- The cylinder wall of an oil-free vacuum pump. A filled PTFE lip seal slides and rocks in it at 1,400 strokes a minute, with a 14 mm stroke.
- Bore: 60 mm.
- It stands in a tower about 74 mm across inside, on ledges 26.5 below the tower's top face. Four ribs there can be bored to suit its outside. Fan air must pass between the ribs.
- A valve plate lies on the tower's top face. Its O-ring presses on the sleeve's rim between radius 31.5 and 33.5.
- At assembly the sleeve is pushed down over the seal, which folds the lip.
- The lip's lowest point stays 4.4 above the ledges.
- Friction and compression heat must leave through the wall.
- It is a wearing part, changed from above. 40,000 a year.

With no oil, the seal's life hangs on a hard, smooth and cool surface. Aluminium 6061 carries the heat away. Hard anodising gives a skin that the filled PTFE does not score, and the bore is polished after it.

The outside is 68 mm: the O-ring's contact ends at 67, so the rim just covers it. This makes a 4 mm wall, stiff enough to stay round when clamped, and leaves about 3 mm for air in the tower.

It is 26.5 mm long, so its rim ends level with the tower's top face.

The lower end of the bore opens by 0.7 mm in radius over 2 mm. This lead-in folds the seal's lip without cutting it, and ends below the lip's lowest point, so the seal never runs on to it. A small outer chamfer helps the sleeve between the ribs.

It is turned from drawn tube, which wastes little metal. There are no flanges or holes, so it simply lifts out.

The model, in FreeCAD:

```python
"""Sleeve. Its lower end, which stands on the ledges, is at z = 0.

DECK and SHELF are the heights of the tower's top face and of the ledges above the middle of the pump's shaft.
"""

import FreeCAD as App
import Part
from FreeCAD import Vector

BORE = 60
DECK = 84.5
SHELF = 58
SLEEVE_D, SLEEVE_LEAD = 68, 2


def turned(points):
    """A solid of revolution: points are (r, z) about Z."""
    corners = [Vector(r, 0, z) for r, z in points]
    section = Part.Face(Part.makePolygon(corners + corners[:1]))
    return section.revolve(Vector(0, 0, 0), Vector(0, 0, 1), 360)


r, h = BORE / 2, DECK - SHELF

result = turned([(r + 0.7, 0), (SLEEVE_D / 2 - 0.4, 0), (SLEEVE_D / 2, 0.4), (SLEEVE_D / 2, h), (r, h), (r, SLEEVE_LEAD)])
Part.show(result)
```
